- Floor of a 40 kg guided cart, underside 15 mm above damp concrete; 3 a year.
- Datum: x from the centreline, y toward the tail, drive axle at y −100. All in mm.
- Wheels 100 × 30 at x ±125, axle 35 above the underside; at worst 392 N on one.
- Wheel brackets, feet x 62–102, y −130 to −70: M5 at x 70 and 88, 4 mm dowels at x 79, all at y −122 and −78. Wheels must stand parallel.
- M4: side rails ±153 at y −150, −10, 115; bumper posts ±123.5, ±141.5 at −168; rod eyes ±131.5, ±143.5 at −266.
- M5: rear bridge ±35, ±105 at 106; castor fork ±13 at −265; spring guide 0, −227; battery studs ±111 at 16.
- M8 pillars ±110 at −202.5.
- Line sensors look down at y −200, x ±50; their board has M3 at ±60.
- Hot resistor, M3 at (−94.9, −250.7), (−55.2, −229.3).
- Room: x ±158, but ±152 ahead of y −176; front limit y −279; rear limit y 131, where the rear castors swing.

Everything stands on one flat face, so a flat plate does the job: 4 mm 5052-H32, laser cut. With 392 N on one wheel, the moment at the inner end of the bracket's foot is 392 × 63 = 24.7 N m. Taken by only 60 mm of plate, that is 154 MPa, below the alloy's yield of about 190.

The plate is 314 mm wide behind y −176 and 300 ahead of it, where the bumper slides past. Wheel openings of 36 × 88 leave 3 mm beside each tyre.

To keep the wheels parallel, each bracket's dowels get a 4.02 mm round hole and a slot as wide that points at it. The hole places the bracket, the slot turns it true, and small errors in dowel spacing do no harm. These seats are cut on the mill.

Most screws come from below through plain holes. Sensor board and resistor are screwed from above into tapped M3 holes, and the plate cools the resistor. The sensors look through a 104 × 20 window.

The model, in CadQuery:

```python
"""Chassis."""

import math
import cadquery as cq

CART_HALF = 160
SHELL_T = 2
FLOOR_T = 4
CHASSIS_HALF, TONGUE_HALF, TONGUE_Y = 157, 150, -278
SIDE_RAIL = (10, 332, 20)
SIDE_RAIL_X = CART_HALF - SHELL_T - SIDE_RAIL[0] / 2
SIDE_RAIL_FEET = (-140, 0, 125)
WHEEL_D, WHEEL_W, TRACK, AXLE_Y = 100, 30, 250, -100
GEAR_X = 96  # the gearbox's flange, on the inner face of the bracket's upright
BRACKET = (40, 60, 6, 60)  # foot, upright, wall, length
BRACKET_FEET, BRACKET_DOWELS, BRACKET_DOWEL_D = [(x, y) for x in (-22, 22) for y in (14, 32)], [(-22, 23), (22, 23)], 4
BRIDGE_Y = (97, 126, 225)
BRIDGE_FEET = [(x, 106) for x in (-105, -35, 35, 105)]
PILLAR_X = 110
PIVOT_Y = -265
ROCKER_SPRING_AT = 38
FORK_FEET = 13
BUMPER_END = -192
BUMPER_TRAVEL = 16
ROD_SPAN = 82
BUMPER_EYE, BUMPER_EYE_FEET = (25, 16, 28), (-6, 6)
BUMPER_POST, BUMPER_POST_X, BUMPER_POST_FEET = (30, 16, 30), 132.5, (-9, 9)
POST_Y = BUMPER_END + BUMPER_TRAVEL  # here the side rails begin, and stop the bar
SIDE_RAIL_Y = POST_Y + SIDE_RAIL[1] / 2
BUMPER_EYE_X, BUMPER_EYE_Y = TONGUE_HALF - BUMPER_EYE[0] / 2, POST_Y - ROD_SPAN - BUMPER_EYE[1] / 2
BATTERY_Y = 16
STRAP_BOLT_X = 111
DUMP_AT = (-75, -240)
DUMP_HOLES = (39.7, 21.4)
TRACK_Y = -200
TRACK_HOLES = 120
TRACK_WINDOW = (104, 20)
DECK_HALF_Y = 220
PROFILE = 35
MAST_Y = DECK_HALF_Y - PROFILE / 2
CLEARANCE = {2.5: 2.9, 3: 3.4, 4: 4.5, 5: 5.5, 6: 6.6, 8: 9}
DOWEL_PLAY, DOWEL_FLOAT = 0.02, 1.5  # the slip fit on an ISO 2338 pin
SIDES = (-1, 1)


def mirrored(half):
    """A closed outline from its right half, given from front to back."""
    return [*half, *[(-c[0], *c[1:]) for c in reversed(half) if c[0]]]


def outline(corners, thickness):
    """A plate through corners (u, v) or (u, v, radius)."""
    plate = cq.Workplane("XY").polyline([c[:2] for c in corners]).close().extrude(thickness)
    for c in corners:
        if len(c) > 2 and c[2]:
            plate = plate.edges(cq.selectors.NearestToPointSelector((c[0], c[1], thickness / 2))).fillet(c[2])
    return plate


def dowel_seats(pairs, d):
    """For each pair of dowels, a slot for the first that points at a round hole for the second: the hole places a piece and the slot clocks it."""
    seats = cq.Workplane("XY")
    for slot, hole in pairs:
        angle = math.degrees(math.atan2(hole[1] - slot[1], hole[0] - slot[0]))
        seats = seats.moveTo(*slot).slot2D(d + DOWEL_PLAY + DOWEL_FLOAT, d + DOWEL_PLAY, angle)
        seats = seats.moveTo(*hole).circle((d + DOWEL_PLAY) / 2)
    return seats


BRACKET_X = GEAR_X + BRACKET[2]
SPRING_Y = PIVOT_Y + ROCKER_SPRING_AT
UNDER_SCREWS = {  # what stands on the chassis is screwed on from below
    "Side rail screw": (4, [(s * SIDE_RAIL_X, SIDE_RAIL_Y + y) for s in SIDES for y in SIDE_RAIL_FEET]),
    "Bracket screw": (5, [(s * (BRACKET_X - y), AXLE_Y + x) for s in SIDES for x, y in BRACKET_FEET]),
    "Bridge screw": (5, BRIDGE_FEET),
    "Fork screw": (5, [(s * FORK_FEET, PIVOT_Y) for s in SIDES] + [(0, SPRING_Y)]),
    "Bumper post screw": (4, [(s * BUMPER_POST_X + x, POST_Y + BUMPER_POST[1] / 2) for s in SIDES for x in BUMPER_POST_FEET]),
    "Bumper eye screw": (4, [(s * BUMPER_EYE_X + x, BUMPER_EYE_Y) for s in SIDES for x in BUMPER_EYE_FEET]),
    "Front pillar screw": (8, [(s * PILLAR_X, -MAST_Y) for s in SIDES]),
}
DUMP_SCREWS = [(s * DUMP_HOLES[0] / 2, s * DUMP_HOLES[1] / 2) for s in SIDES]
TAPPED_HOLES = [*[(s * TRACK_HOLES / 2, TRACK_Y) for s in SIDES], *[(DUMP_AT[0] + x, DUMP_AT[1] + y) for x, y in DUMP_SCREWS]]
DRIVE_DOWELS = [[(s * (BRACKET_X - y), AXLE_Y + x) for x, y in BRACKET_DOWELS] for s in SIDES]  # a pair in each bracket sets the wheels parallel

half = [(TONGUE_HALF, TONGUE_Y, 3), (TONGUE_HALF, POST_Y), (CHASSIS_HALF, POST_Y, 1), (CHASSIS_HALF, BRIDGE_Y[1] + 2, 3)]
wheel_windows = (
    cq.Workplane("XY")
    .pushPoints([(s * TRACK / 2, AXLE_Y) for s in SIDES])
    .rect(WHEEL_W + 6, WHEEL_D - 12)
    .extrude(FLOOR_T)
    .edges("|Z")
    .fillet(4)
)
track_window = cq.Workplane("XY").center(0, TRACK_Y).rect(*TRACK_WINDOW).extrude(FLOOR_T).edges("|Z").fillet(3)

chassis = (
    outline(mirrored(half), FLOOR_T)
    .cut(wheel_windows)
    .cut(track_window)
    .faces(">Z")
    .workplane(origin=(0, 0, FLOOR_T))
    .pushPoints([(s * STRAP_BOLT_X, BATTERY_Y) for s in SIDES])
    .hole(5)  # self-clinching studs
)
for m, points in UNDER_SCREWS.values():
    chassis = chassis.pushPoints(points).hole(CLEARANCE[m])
chassis = chassis.pushPoints(TAPPED_HOLES).hole(3)  # M3, at the thread's full diameter
chassis = chassis.cut(dowel_seats(DRIVE_DOWELS, BRACKET_DOWEL_D).extrude(FLOOR_T))

result = chassis
```
